A silver V crowns the forehead of a toy robot's helmet. Measure from the midpoint between two 2.6 mm holes, 12 mm apart, in the helmet's 1.5 mm wall. The dome is about 42 mm wide, and its top lies 13.5 mm above that point. From 4.3 mm under the datum downward the dome is cut away for the visor, whose face lies 0.2 mm below the dome's. An infrared receiver looks out through the visor, and nothing may hang lower than 12 mm under the datum in front of it. A raised ridge on the dome starts 5.5 mm above the datum and widens to 13.6 mm by 10.8 mm above it; the V must pass on both sides. The crest is the first thing to hit the floor in a fall, and it must not come loose. Supply 100,000 a year.

Silver on a curved, visible piece means sprayed ABS, injection moulded, with the mould's parting face following the helmet.

The V stands about 1.8 mm thick and follows the dome's curve, with 0.08 mm left under it for glue. Its lowest 6.4 mm hangs over the visor, where the gap is 0.28 mm. Glued to the helmet alone, that tip is a free point that a fall can bend or snap, so it must also be bedded on the visor with a gap-filling glue. The rest of the V has the dome behind it. Its arms pass outside the ridge and run back over the top. Its lower tip ends about 10.7 mm below the datum, so the receiver's view stays open.

Two 2.5 mm pegs fit the holes and reach through the wall. Two are needed because one would let the V turn. A keel 3.2 mm wide rises 0.9 mm along the middle. The fields beside it are sunk 0.5 mm, which leaves about 1.3 mm and gives the silver some edges to catch the light.

CAD program (build123d, mm):

```python
"""Crest, in the robot's coordinates: the brief's datum is at x = 0, z = 285.5; z points up, -y forward, and y = 0 is the helmet's seam."""

import math
from bisect import bisect
from functools import cache
from itertools import accumulate
from build123d import *

DRAFT = 1.2  # degrees, on the shells
X, Y, Z = Vector(1, 0, 0), Vector(0, 1, 0), Vector(0, 0, 1)
FRONT = -1
HELMET = [(250.5, -13.5, 13.5, 25, 13, 2.2), (256, -16, 16, 28.3, 17, 2.2), (262, -18.3, 18.3, 29.3, 21, 2.3), (269, -20, 20, 28.5, 23.5, 2.5),
          (277, -21, 21, 27, 24, 2.6), (299, -20.8, 20.8, 26, 23.5, 2.5)]


def section(s, u0, u1, high, n, tilt, lean, along, across, way):
    """Half an outline of a loft, from a little behind the parting plane."""
    half, steps = (u1 - u0) / 2, 16
    lean = min(lean * high, 0.6 * half)
    turns = [(math.cos(k * math.pi / 400), math.sin(k * math.pi / 400) ** (2 / n) * (0 < k < 400)) for k in range(401)]
    fine = [(u0 + half + (half - lean * rise) * math.copysign(abs(turn) ** (2 / n), turn), (high + 1) * rise - 1) for turn, rise in turns]
    run = [0, *accumulate(map(math.dist, fine, fine[1:]))]
    spots = [(bisect(run, d := run[-1] * k / steps) - 1, d) for k in range(1, steps)]
    flat = [fine[0], *([p + (q - p) * (d - run[i]) / (run[i + 1] - run[i]) for p, q in zip(fine[i], fine[i + 1])] for i, d in spots), fine[-1]]
    points = [along * (s + tilt * h) + across * u + way * h for u, h in flat]
    ends = [((way + along * tilt) * (high + 1) * up - across * lean).normalized() * (run[-1] / steps) for up in (1, -1)]
    return Wire([Edge.make_spline(points, ends, parameters=list(range(steps + 1)), scale=False), Edge.make_line(points[-1], points[0])])


def closed(row, depth, how):
    """Rows that close the end of a loft over depth: a "dome", a "barrel" about its width, an "arch" about its depth, or "flat" with a rounded edge."""
    s, u0, u1, high, n = row
    u, rows = (u0 + u1) / 2, []
    for f in (0.12, 0.2, 0.3, 0.4, 0.5, 0.6, 0.7, 0.8, 0.87, 0.93, 0.97, 0.99, 1):
        wide, deep = {"dome": (f, f), "barrel": (1, f), "arch": (f, 1 - (1 - f) ** 3 * 0.6), "flat": (1, 1)}[how]
        edge = abs(depth) * (1 - f) * (how == "flat")
        rows.append((s + depth * (1 - math.sqrt(1 - f * f)), u + (u0 - u) * wide + edge, u + (u1 - u) * wide - edge, high * deep - edge, n))
    return rows


def even(rows, count=26):
    """Rows at even steps, on curves that pass through the given ones and never overshoot them."""
    steps = [math.hypot(b[0] - a[0], max(abs(q - p) for p, q in zip(a[1:4], b[1:4]))) for a, b in zip(rows, rows[1:])]
    rates = [[(q - p) / h for p, q in zip(a, b)] for a, b, h in zip(rows, rows[1:], steps)]
    slopes = [rates[0], *([2 * p * q / (p + q) if p * q > 0 else 0 for p, q in zip(a, b)] for a, b in zip(rates, rates[1:])), rates[-1]]
    out = []
    for i in range(count):
        s, k = i * sum(steps) / (count - 1), 0
        while k < len(steps) - 1 and s > steps[k]:
            s, k = s - steps[k], k + 1
        t, h = s / steps[k], steps[k]
        out.append([(1 + 2 * t) * (1 - t) ** 2 * a + t * (1 - t) ** 2 * h * p + t * t * (3 - 2 * t) * b + t * t * (t - 1) * h * q
                    for a, b, p, q in zip(rows[k], rows[k + 1], slopes[k], slopes[k + 1])])
    return out


def lofted(rows, along, across, way, inset=0, start=None, end=None):
    """The half toward `way` of a smooth body through rows; with inset, the room inside it. start and end: (depth, how it closes)."""
    rows = [(s, u0 + inset, u1 - inset, (plus if sum(way) > 0 else minus) - inset, n) for s, u0, u1, minus, plus, n in rows]
    for step, how in ((1, start), (-1, end)):
        first, *rest = rows[::step]
        first = (first[0] + step * inset, *first[1:])
        rows = ((closed(first, step * max(how[0] - inset, 1), how[1]) if how else [first]) + rest)[::step]
    rows, slope = even(rows), math.tan(math.radians(DRAFT))
    first, last, wires = rows[0][0], rows[-1][0], []
    for row in rows:
        wires.append(section(*row, slope * (1 - 2 * (row[0] - first) / (last - first)), slope, along, across, way))
    return Solid.make_loft(wires)


def rod(start, end, d, d_end=None):
    """A cylinder, or a cone, between two points."""
    start, end = Vector(start), Vector(end)
    at, length = Plane(start, z_dir=end - start), (end - start).length
    return Solid.make_cylinder(d / 2, length, at) if d_end in (None, d) else Solid.make_cone(d / 2, d_end / 2, length, at)


def spot(way, u, v, h):
    """The point u, v of a sketch square to `way` (y, z across x; x, z across y; x, y across z), h along `way`."""
    return (Vector(0, u, v) if way.X else Vector(u, 0, v) if way.Y else Vector(u, v, 0)) + way * h


def whole(half):
    """An outline from its half at u >= 0."""
    return half + [(-u, v) for u, v in half[::-1] if u]


def sided(outline, side):
    return [(side * u, v) for u, v in outline]


def grown(outline, by):
    """An outline moved outward."""
    turn = math.copysign(1, sum(a[0] * b[1] - a[1] * b[0] for a, b in zip(outline, outline[1:] + outline[:1])))
    out = []
    for k, p in enumerate(outline):
        normals = [Vector(b[1] - a[1], a[0] - b[0]).normalized() * turn for a, b in ((outline[k - 1], p), (p, outline[(k + 1) % len(outline)]))]
        step = (normals[0] + normals[1]) * (by / (1 + normals[0].dot(normals[1])))
        out.append((p[0] + step.X, p[1] + step.Y))
    return out


def prism(outline, way, h0, h1, draft=0, r=0):
    """An outline with corners of radius r, drawn from h0 to h1 along `way`, and growing by its draft as it goes."""
    def wire(h, by):
        line = Wire.make_polygon([spot(way, u, v, h) for u, v in grown(outline, by)])
        return line.fillet_2d(r + by, line.vertices()) if r else line
    if not draft:
        return Solid.extrude(Face(wire(h0, 0)), way * (h1 - h0))
    return Solid.make_loft([wire(h0, 0), wire(h1, abs(h1 - h0) * math.tan(math.radians(draft)))], ruled=True)


def peg(at, way, h0, h1, d, draft=0):
    """A round of d at h0 that grows by its draft toward h1."""
    return rod(spot(way, *at, h0), spot(way, *at, h1), d, d + 2 * abs(h1 - h0) * math.tan(math.radians(draft)))


def raised(skin, way, high, shapes):
    """Panels that stand `high` above a skin."""
    return [s for shape in shapes for s in (shape & skin.moved(Pos(way * high))).solids()]


def sunk(skin, way, deep, shapes):
    """Cutters for recesses and panel lines `deep` in a skin."""
    return [s for shape in shapes for s in (shape - skin.moved(Pos(way * -deep))).solids()]


CREST = whole([(0, 274.6), (10.2, 282.3), (11.6, 291), (11.6, 303), (7.5, 303), (7.5, 296), (0, 290.5)])
CREST_PEGS = [(-6, 285.5), (6, 285.5)]


@cache
def helmet(side, inset=0):
    return lofted(HELMET, Z, X, Y * side, inset, None, (17, "dome"))


way, top = -Y, helmet(FRONT, -1.9)
with BuildPart() as crest:
    add(prism(grown(CREST, -0.3), way, 40, 4, 0.6) & top)
    add(raised(top, way, 0.9, [prism(whole([(0, 276), (1.6, 277.6), (1.6, 290), (0, 289)]), way, 12, 40)]))  # keel
    add(sunk(top, way, 0.5, [prism(sided([(4, 281.5), (7.6, 284), (7.8, 291), (6.2, 292), (4, 289.5)], s), way, 12, 40) for s in (1, -1)]), mode=Mode.SUBTRACT)
    add(helmet(FRONT, -0.08).cut(*[peg(at, way, 22, 40, 2.5) for at in CREST_PEGS]), mode=Mode.SUBTRACT)

result = crest.part
```
